Design the spinning disc that turns liquid into drops on a crop-spraying drone.

- Shaft: pointing down, 5 mm with two flats 4 mm apart, from a shoulder at depth 0 to its end at 22.5 mm. The last 10 mm are threaded M5.
- Liquid falls as a jet at radius 16.5 mm, 1 to 4 L/min.
- Speed: 6,500 rpm at the highest flow, 14,000 rpm at the lowest. The motor gives 0.08 N m steadily, 0.15 N m at peak.
- A shroud above ends at depth 9 mm, 90 mm outside. Drops must leave below it.
- Drops should be even in size.
- Worn or clogged discs are changed in the field with a spanner.
- Crop chemicals with fine solids.
- 800 a year.

Torque limits the diameter. Throwing 0.067 kg/s off a radius of 42 mm at 681 rad/s takes 0.067 x 681 x 0.042² = 0.08 N m, just what the motor gives steadily; air drag comes on top and has to be measured. So the disc is 84 mm across.

Twenty-four ribs, 1.5 mm high, start at radius 19, just outside the jet, and bring the liquid up to speed. They end at radius 39. The rim has 48 teeth, 2 mm deep, each a point for drops to leave from.

At 14,000 rpm the edge runs at 62 m/s. Hoop stress is about 1,410 x 62² = 5 MPa, little for acetal, so a 2 mm disc will do. Acetal moulds cleanly in such small teeth and resists the chemicals.

The hub is 13 mm long including the disc, which puts the edge at 12 to 14 mm depth with a 1 mm washer above. Its hole has two flats to drive it and widens upward by half a degree for the mould. A washer and nut below clamp it.

CAD program (CadQuery, mm):

```python
"""Atomizer disc. z points up; the shaft's shoulder, depth 0, is at z = -340."""

import math
import cadquery as cq

DISC_D, DISC_Z, DISC_T, DISC_HUB, DISC_HUB_Z, DISC_RIBS = 84, -354, 2, 11, -341, 24
DISC_SHAFT = 5
DISC_FLATS = 4


def polar(r, degrees):
    return (r * math.cos(math.radians(degrees)), r * math.sin(math.radians(degrees)))


def double_d(plane, r, x):
    """A circle of radius r with flats at -x and x."""
    y = math.sqrt(r**2 - x**2)
    return (
        plane.moveTo(x, -y)
        .lineTo(x, y)
        .threePointArc((0, r), (-x, y))
        .lineTo(-x, -y)
        .threePointArc((0, -r), (x, -y))
        .close()
    )


top = DISC_Z + DISC_T
disc = (
    cq.Workplane("XY", origin=(0, 0, DISC_Z))
    .polyline([polar(DISC_D / 2 - 2 * (k % 2), k * 180 / (2 * DISC_RIBS)) for k in range(4 * DISC_RIBS)])
    .close()
    .extrude(DISC_T)
)  # the teeth shed even drops
ribs = (
    cq.Workplane("XY", origin=(0, 0, top))
    .polarArray(DISC_D / 2 - 13, 0, 360, DISC_RIBS)
    .rect(20, 1.2)
    .extrude(1.5)
)
hub = (
    cq.Workplane("XZ")
    .polyline([(0, top), ((DISC_HUB + 0.4) / 2, top), (DISC_HUB / 2, DISC_HUB_Z), (0, DISC_HUB_Z)])
    .close()
    .revolve(360, (0, 0), (0, 1))
)

# the bore widens upwards by half a degree a side
bore_r, bore_x = DISC_SHAFT / 2 + 0.03, DISC_FLATS / 2 + 0.03
widening = (DISC_HUB_Z - DISC_Z) * math.tan(math.radians(0.5))
bore = double_d(cq.Workplane("XY", origin=(0, 0, DISC_Z)), bore_r, bore_x)
bore = double_d(bore.workplane(offset=DISC_HUB_Z - DISC_Z), bore_r + widening, bore_x + widening).loft(ruled=True)

result = disc.union(ribs).union(hub).cut(bore)
```
